This part clamps the last reducer of a robot arm to the wrist body and forms the wrist's round nose, just behind the turning tool flange.

Measured outward from the wrist body's front face, where the body is 96 mm across:

- The reducer's flange, 79 mm across, lies from 4 to 12 mm. It has six 4.5 mm holes on a 71 mm circle, and M4 threads lie behind them in the body.
- The reducer's flange rests on a motor flange, 78.9 mm across, which sits 6 mm deep in the body and stands out to 4 mm. The same six screws pass through it.
- Its case is 63 mm across and ends at 30 mm.
- The turning flange, 66 mm across, begins at 31 mm.
- A reamed 3 mm hole is needed for a gauge pin: radial, 6 mm out, midway between two screws.
- Load: 34 Nm of torque and 29 Nm of tilt.
- Hot scale and knocks from outside.

Quantity: 400 a year.

The nose must clamp a reducer flange and shelter it, and all its faces are round. Turning it from 6061-T6 tube wastes little metal, and two chuckings finish it before drilling.

Inside, a shoulder 14 mm thick presses on the reducer's flange. The skirt behind it surrounds the flange with 0.1 mm of play a side, and ends 0.5 mm short of the wrist body. The screws therefore clamp the reducer and not the skirt. From 29 Nm of tilt the worst of the six sees 4 × 29 / (6 × 0.071) = 270 N.

The bore clears the reducer's case by 0.2 mm a side. In front of the shoulder, an 80 mm recess 7 mm deep shelters the screw heads and leaves 7 mm round the turning flange.

The outside starts at the body's 96 mm and tapers to 84 mm at the front. The gauge hole is reamed in the skirt, where the wall is 8.4 mm thick.

The part in CadQuery (millimetres):

```python
"""Nose ring. Heights run outward, and the wrist body's front face lies at 52."""

import math
import cadquery as cq

WRIST = 100
CLEAR = {3: 3.4, 4: 4.5, 5: 5.5, 6: 6.6, 8: 9, 10: 11, 14: 15.5, 16: 18}
POINT = math.tan(math.radians(31)) / 2  # a drill's point, per mm of diameter

WAVE_OD = 79
WAVE_CIRCLE = 71
WAVE_CASE = 63
WAVE_FACE = 21

# Mastering: each axis has one such hole on either link. At its zero the two lie in one plane, and take the pins of a gauge
GAUGE_D = 3
GAUGE_DRILL = 2.8
GAUGE_DEPTH = 6

WRIST_FRONT = 52
WRIST_R = 48
SEAT_6 = WRIST - 15 - WAVE_FACE

NOSE_END = 85
NOSE_GRIP = 78
OUTER = [
    (WRIST_R - 0.5, WRIST_FRONT + 0.5),
    (WRIST_R, WRIST_FRONT + 1),
    (WRIST_R, 62),
    (44.5, NOSE_END - 4),
    (42, NOSE_END),
]
INNER = [
    (WAVE_OD / 2 + 0.7, WRIST_FRONT + 0.5),
    (WAVE_OD / 2 + 0.1, WRIST_FRONT + 1.1),
    (WAVE_OD / 2 + 0.1, SEAT_6),
    (WAVE_CASE / 2 + 0.2, SEAT_6),
    (WAVE_CASE / 2 + 0.2, NOSE_GRIP),
    (40, NOSE_GRIP),
    (40, NOSE_END),
]

nose = (
    cq.Workplane("XZ")
    .polyline(OUTER + INNER[::-1])
    .close()
    .revolve(360, (0, 0, 0), (0, 1, 0))
)

# screws
nose = (
    nose.copyWorkplane(cq.Workplane("XY", origin=(0, 0, NOSE_GRIP)))
    .polarArray(WAVE_CIRCLE / 2, 0, 360, 6)
    .hole(CLEAR[4], NOSE_GRIP - SEAT_6 + 0.2)
)

# zero of axis 6
gauge_hole = (
    cq.Workplane("XY", origin=(0, WRIST_R, 58))
    .polyline([
        (0, 0.5 + 0.5),
        (GAUGE_D / 2, 0.5 + 0.5),
        (GAUGE_D / 2, -GAUGE_DEPTH),
        (GAUGE_DRILL / 2, -GAUGE_DEPTH),
        (0, -GAUGE_DEPTH - POINT * GAUGE_DRILL),
    ])
    .close()
    .revolve(360, (0, 0, 0), (0, 1, 0))
)

result = nose.cut(gauge_hole)
```
